A breaker is closed by turning a small shaft through up to 17 degrees, either with a push button or with a solenoid. This piece lets both of them turn it. The shaft is 12 mm in diameter and has a flat toward the front, 4 mm from its axis and 29 mm long, with two M4 holes 16 mm apart along the shaft. At rest the top of the flat leans 10 degrees to the front, and the full turn takes it past upright to 7 degrees toward the rear. Measured from the axis, the button's 8 mm rod pushes to the rear 20 mm above it, and the solenoid's 8 mm plunger pushes to the front 24 mm below it. Both are within 1 mm of the middle of the flat. Expect 30 N at the button. 1,500 a year are needed.

The two pushes come from opposite sides, one above the shaft and one below, so they turn it the same way. One flat plate across the shaft serves both, with no linkage between them, and either can work while the other rests.

I laser-cut it from 3 mm DC01 and zinc-plate it. It reaches 28 mm up and 32 mm down, which keeps each 8 mm tip fully on the plate with at least 2 mm to spare as it slides during the swing. The width is 28 mm, to fit the 29 mm flat. Corners are rounded to 3 mm.

Two 4.5 mm holes, 16 mm apart, take the M4 screws. The load is small: 30 N at 20 mm is 0.6 N m, and even across the holes, where 19 mm of width are left, that bends the plate at about 21 MPa.

The model, in FreeCAD:

```python
"""Closing plate."""

import FreeCAD as App
import Part
from FreeCAD import Vector

REAR = Vector(0, 1, 0)
SIDES = (-1, 1)
SMALL_D = 12
PADDLE_FLAT = 4
PADDLE_W = 28
PADDLE_T = 3
PADDLE_SCREW_X = 16

plate = Part.makeBox(PADDLE_W, PADDLE_T, 28 + 32, Vector(-PADDLE_W / 2, -PADDLE_FLAT - PADDLE_T, -32))
corners = [e for e in plate.Edges if e.BoundBox.YLength > PADDLE_T / 2]
plate = plate.makeFillet(3, corners)

holes = [Part.makeCylinder(4.5 / 2, SMALL_D, Vector(s * PADDLE_SCREW_X / 2, -SMALL_D, 0), REAR) for s in SIDES]

result = plate.cut(holes)
Part.show(result)
```
